A carriage slides along a stone beam and drags a flat band of lines in a groove behind it. This part holds the band's moving end. Measure from the carriage's back, and up or down from the band's underside.
- The band: a 4 mm hose at 36 to 40 mm, then three 3.3 mm cables up to 50 mm.
- A plastic clamp lies on top from 25 to 52 mm. Its two M3 screws are 14 mm apart at 29.5 mm. It leaves 4 mm over the hose and 3.55 mm over the cables. Its foot beyond the cables has a notch in the middle, 10 mm wide and 1 mm high.
- The cables must be squeezed by 0.2 mm, the hose not at all.
- The carriage has two M4 threads, 14 mm apart, 12 mm down.
- The stone is at 55 mm; fixed parts pass 30 mm below.
- 12 a year.

The arm is a bracket milled from a 6061 block, 24 mm wide. Its root is 12 mm thick and 18 mm high and takes two M4 screws in 4.5 mm holes. From there a 6 mm shelf carries the band and ends at 52 mm, 3 mm short of the stone.

The shelf's thickness serves the clamp: it gives the M3 threads 6 mm, twice their diameter, so they need no nuts, which would be hard to reach in the groove.

The hose is thicker than the cables, so a flat shelf would leave the cables loose. A rib 0.45 mm high and 4 mm wide rises under them. It cuts the 3.55 mm to 3.1 mm, which squeezes a 3.3 mm cable by 0.2 mm. It starts where the cables start, so the hose keeps its full 4 mm.

The model, in CadQuery:

```python
"""Loop arm. The carriage's back lies on y = -2, and the band's underside on z = 0."""

import cadquery as cq

SIDES = (-1, 1)
CLEAR = {2: 2.4, 3: 3.4, 4: 4.5, 5: 5.5, 6: 6.6, 8: 9, 10: 11, 12: 13.5}
CARRIAGE_GAP = 2
LOOP_Y, LOOP_MID = (23, 50), 41  # of its clamps, and its middle
LOOP_CLAMP_L = 24
COMB_SCREWS = [(s * 7, 27.5) for s in SIDES]
LOOP_ARM_H = 18
LOOP_ARM_SCREWS = [(s * 7, -12) for s in SIDES]
THIN_CABLE_D = 3.3
CARRIAGE_BAND = {"carriage air": 4, **dict.fromkeys(("carriage motor plug", "signal", "encoder"), THIN_CABLE_D)}  # from front to back
LOOP_T = max(CARRIAGE_BAND.values())
GRIP = 0.2
GRIP_RIB_W, GRIP_RIB_H = 4, (LOOP_T - THIN_CABLE_D + GRIP) / 2


def band_span(band, first=None, last=None, middle=0):
    """Across a flat band, or its lines from first to last, with room for what the squeeze adds."""
    lines, sizes = list(band), list(band.values())
    edge = middle - sum(sizes) / 2
    return edge + sum(sizes[:lines.index(first or lines[0])]) - GRIP, edge + sum(sizes[:lines.index(last or lines[-1]) + 1]) + GRIP


def grip_rib(z, back=LOOP_Y[1]):
    """One in a comb and one under it bite the jackets of the carriage's cables; the hose passes beside them."""
    front, _ = band_span(CARRIAGE_BAND, "carriage motor plug", middle=LOOP_MID)
    return (
        cq.Workplane("XY", origin=(0, (front + back) / 2, z))
        .box(GRIP_RIB_W, back - front, GRIP_RIB_H, centered=(True, True, False))
    )


arm = (
    cq.Workplane("YZ")
    .polyline([
        (-CARRIAGE_GAP, -LOOP_ARM_H),
        (10, -LOOP_ARM_H),
        (10, -6),
        (LOOP_Y[1], -6),
        (LOOP_Y[1], 0),
        (-CARRIAGE_GAP, 0),
    ])
    .close()
    .extrude(LOOP_CLAMP_L / 2, both=True)
    .union(grip_rib(0))
)
arm = (
    arm.copyWorkplane(cq.Workplane("XZ", origin=(0, -CARRIAGE_GAP, 0)))
    .pushPoints(LOOP_ARM_SCREWS)
    .hole(CLEAR[4], 12)
)
# Threads that run through; they are drawn plain, whatever their pitch.
arm = arm.copyWorkplane(cq.Workplane("XY")).pushPoints(COMB_SCREWS).hole(3, 6)

result = arm
```
